A soft robot face has a magnet behind the outer end of its left eyebrow, and this lever raises and lowers it. It swings 13° up and 6° down on a fixed 3 mm axle with a 10 mm shoulder, lying across the head. With that axle as datum, a servo's link pulls at a 2 mm thread-forming pivot screw 10 mm ahead, at the same height, and lies against the lever's outer side. The magnet, 4 × 2 mm, sits 27.3 mm ahead, 3.5 mm lower and 7.2 mm inward of that side; it faces forward, turned 31° outward. Its mate on the skin is 4 mm across and stands 2.5 mm out of its connector; all but 0.1 mm of that must enter a socket, so that a sideways pull cannot slide it off. The servo stalls at 0.3 N m, which puts about 11 N on the magnet. We build three a year.

The magnet faces off at an angle to the lever's swing, which rules out a flat laser-cut arm; sintered PA12 makes the turned pad in one with it. The arm is 5 mm high and 4.2 mm thick, so the link's pivot screw gets its full 4 mm of thread. At stall 11 N acts 17.3 mm ahead of that screw: 190 N mm on about 17 mm³, or 11 MPa. The hub is 7 mm across and 9.6 mm long, which leaves 0.4 mm of end play on the 10 mm shoulder and keeps the magnet from wobbling sideways. It is reamed to 3.05 mm after printing, because a sintered bore is too rough to run well. A short boss carries the pad inward, and a collar round the magnet's seat, 2.4 mm high, takes the mate's sideways pull; the 0.1 mm left under the connector lets the magnets touch.

CAD program (FreeCAD, mm):

```python
"""Left outer brow lever, drawn where it sits in the head: x runs to the robot's left from the head's middle, y backward, z up.
The axle lies along x at y = -24, z = 29.5; the lever's outer side is at x = 42."""

import FreeCAD as App
import Part
from FreeCAD import Vector

X = Vector(1, 0, 0)
Z = Vector(0, 0, 1)
PLAY, RUN = 0.2, 0.05  # between printed faces; in a bore that is drilled or reamed after printing
PIVOT_D = 3
PIVOT_THREAD = 4
LONG_SHOULDER = 10
PILOT = 1.7
MAGNET_T = 2
MAGNET_SEAT = 4.3
REGISTER = 2.5
PAD_D = 6.4
PAD_T = 2.9
EAR_UNDER = 15
HUB_D = 6
WALL_X = (22, 27)
OUTER_FACE = WALL_X[1] + EAR_UNDER
BROW_Y, BROW_Z = -24, 29.5
REACH = 10
PAD_ORIGIN = Vector(34.8, -51.3, 26)
PAD_DIR = Vector(0.6, -1, 0.05).normalize()
PAD_X = Z.cross(PAD_DIR).normalize()
OUTER_BROW_PAD = App.Placement(PAD_ORIGIN, App.Rotation(PAD_X, PAD_DIR.cross(PAD_X), PAD_DIR, "ZXY"))


def block(x, y, z, on):
    """A box between the limits along the three axes of a placement."""
    box = Part.makeBox(x[1] - x[0], y[1] - y[0], z[1] - z[0], Vector(x[0], y[0], z[0]))
    return box.transformed(on.toMatrix())


def round_x(spot, d, span):
    """A boss or hole along x at a spot of the side view, between two heights."""
    return Part.makeCylinder(d / 2, abs(span[1] - span[0]), Vector(min(span), *spot), X)


def slot(a, b, width, span):
    """A round-ended strip between two spots of the side view."""
    a, b = Vector(min(span), *a), Vector(min(span), *b)
    along = (b - a).normalize() * (width / 2)
    across = X.cross(along)
    wire = Part.Wire([
        Part.LineSegment(a + across, b + across).toShape(),
        Part.Arc(b + across, b + along, b - across).toShape(),
        Part.LineSegment(b - across, a - across).toShape(),
        Part.Arc(a - across, a - along, a + across).toShape(),
    ])
    return Part.Face(wire).extrude(X * abs(span[1] - span[0]))


def around(size):
    return -size / 2, size / 2


def disc(d, span):
    """A boss or hole on the pad."""
    return Part.makeCylinder(d / 2, span[1] - span[0], PAD_ORIGIN + PAD_DIR * span[0], PAD_DIR)


pad = OUTER_BROW_PAD
face = OUTER_FACE
root, pin = (BROW_Y, BROW_Z), (BROW_Y - REACH, BROW_Z)
tip = PAD_ORIGIN - PAD_DIR * (PAD_T + 1.2)
end = (tip.y, tip.z)

thickness = (face - PIVOT_THREAD - PLAY, face)
lever = slot(root, pin, 5, thickness).fuse(slot(pin, end, 5, thickness)).removeSplitter()
lever = lever.fuse(round_x(root, HUB_D + 1, (face - LONG_SHOULDER + 2 * PLAY, face))).removeSplitter()
lever = lever.fuse(round_x(end, 4.6, (tip.x, face))).removeSplitter()
lever = lever.cut(block((-15, 15), (-15, 15), (-0.6, 10), pad))
lever = lever.fuse(block(around(7), around(7), (-PAD_T - 2, 0), pad)).removeSplitter()

# A holder's magnet, and a collar round the connector's.
lever = lever.fuse(disc(PAD_D - 0.2, (0, REGISTER - 0.1))).removeSplitter()
lever = lever.cut(disc(MAGNET_SEAT, (-MAGNET_T, REGISTER + 1)))

lever = lever.cut(round_x(root, PIVOT_D + RUN, (0, 50)))
lever = lever.cut(round_x(pin, PILOT, (0, 50)))

result = lever.removeSplitter()
Part.show(result)
```
